- Closes the gap between a sliding glass pane and the steel flange behind it, along one side of a cabinet's front.
- Datum: the inner edge of the flange's flat face. Widths run outward from it.
- The pane's rear face is parallel to the flange, 11 mm from it, and can shift 0.3 mm either way.
- A fitting on the pane passes 11.1 mm outward of the datum.
- Length to seal: 775 mm.
- The pane slides 560 mm along the seal, many times a day. The whole window may need only 25 N, so drag must stay at a few newtons.
- Wiped with ethanol and bleach.
- 4,000 a year, one for each side.

A solid strip would need a close gap and would drag, so I use a thin lip that bends. EPDM stands up to ethanol and bleach, and the constant section is extruded and cut to 775 mm.

The base is 10 mm wide and 1.5 thick, for bonding to the flange, and stays inside the 11.1 mm left by the passing fitting. A short upright rises from its inner edge. From there a lip about 1.1 mm thick slants outward, some 28 degrees from the base.

Free, the lip's tip stands 12 mm above the flange. The glass at 11 mm bends it by 1 mm, and still by 0.7 when the pane shifts away, so the gap stays closed. The slant lets the lip fold toward its base with little force. The inner corners at the upright are rounded 0.8 mm, where the rubber flexes.

CAD program (CadQuery, mm):

```python
"""Side seal. Closes the gap between the pane and the flange behind it, along one side of the cabinet's front"""

import cadquery as cq

PANE_T = 6
PANE_N = 14
SHUT_S = 68
BUMPER_H = 10
WIPER_S = 833
SIDE_PRELOAD = 1

tip = PANE_N - PANE_T / 2 + SIDE_PRELOAD
seal = (
    cq.Workplane("XZ")
    .polyline([(0, 0), (10, 0), (10, 1.5), (1.5, 1.5), (1.5, 7), (9, tip - 0.9), (8.5, tip), (0, 7.5)])
    .close()
    .extrude((WIPER_S - SHUT_S + BUMPER_H) / 2, both=True)
    .edges(cq.selectors.BoxSelector((1, -1, 1), (2, 1, 8)))
    .fillet(0.8)
)

result = seal
```
